- One of two pins that guide a rack of beakers to its place on a steel deck. People set the rack down by hand, up to 10 mm off.
- Datum: the deck's top, on the pin's axis.
- An M4 weld stud stands there, 10 high, with a flange of 5.5 × 0.8 at its foot.
- The rack's lower shelf is stainless, 1.2 thick, its top at 11.5. It has a hole of 24.6 for the pin. The rack stands on feet of its own, so the pin bears no weight.
- Beaker seats leave a radius of 19.9 round the axis; the upper shelf's underside is at 63.8.
- Must not scratch the shelf. Splashes of water and solvent, daily use.
- Two a machine, so 120 a year.

Acetal slides on stainless without marking it and turns well from rod. The shank is 24 mm in diameter, which leaves 0.3 mm a side in the shelf's hole. It is 11.5 mm high and ends level with the shelf's top, so the seated shelf always lies on the cylinder.

Above it a cone narrows to 4 mm. The difference in radius is 10 mm, the error it has to catch. Its flank leans 30° from the axis, steep enough for the rack to slide down by its weight, and the whole pin is 28.8 mm high.

The foot is tapped M4, 12 mm deep, for the 10 mm stud. A recess of 6 × 1 mm clears the stud's flange, so the pin sits flat on the deck.

The part in build123d (millimetres):

```python
"""Rack cone."""

import math
from build123d import *

PLATE = 3
CONSOLE_Z = 173
DECK_Z = CONSOLE_Z + PLATE
SHELF_Z = (187.5, 241)
CONE_D = 24
CONE_TIP = 4
CONE_ANGLE = 30
CONE_SHANK = SHELF_Z[0] - DECK_Z
CONE_RECESS = (6, 1)
CONE_THREAD = 12
CONE_H = CONE_SHANK + (CONE_D - CONE_TIP) / 2 / math.tan(math.radians(CONE_ANGLE))
PITCH = {3: 0.5, 4: 0.7, 5: 0.8, 6: 1}
Z = Vector(0, 0, 1)
CUT = Mode.SUBTRACT
BASE = (Align.CENTER, Align.CENTER, Align.MIN)


def rods(points, way, d, length, mode=Mode.ADD):
    with Locations(*[Plane(p, z_dir=way) for p in points]):
        Cylinder(d / 2, length, align=BASE, mode=mode)


def holes(points, way, d, depth):
    rods(points, way, d, depth, CUT)


def cones(points, way, d0, d1, length, mode=CUT):
    with Locations(*[Plane(p, z_dir=way) for p in points]):
        Cone(d0 / 2, d1 / 2, length, align=BASE, mode=mode)


def tapped(points, way, m, depth):
    """Blind tapped holes, drilled 2.5 pitches deeper than the thread."""
    core, drilled = m - PITCH[m], depth + 2.5 * PITCH[m]
    holes(points, way, m, depth)
    holes(points, way, core, drilled)
    cones([Vector(p) + way * drilled for p in points], way, core, 0, 0.3 * core)


def outline(plane, points, radius=0):
    with BuildSketch(plane) as sketch:
        Polygon(*points, align=None)
        if radius:
            fillet(sketch.vertices(), radius)
    return sketch.sketch


def turned(points, mode=Mode.ADD):
    """Revolves the section (r, z) about z."""
    revolve(outline(Plane.XZ, points), Axis.Z, mode=mode)


def radii(section):
    """A section of (diameter, z) as (r, z)."""
    return [(d / 2, z) for d, z in section]


with BuildPart() as cone:
    turned(radii([(0, 0), (CONE_D, 0), (CONE_D, CONE_SHANK), (CONE_TIP, CONE_H), (0, CONE_H)]))
    holes([(0, 0, 0)], Z, *CONE_RECESS)
    cones([(0, 0, CONE_RECESS[1])], Z, CONE_RECESS[0], 0, 0.3 * CONE_RECESS[0])
    tapped([(0, 0, 0)], Z, 4, CONE_THREAD)

result = cone.part
```
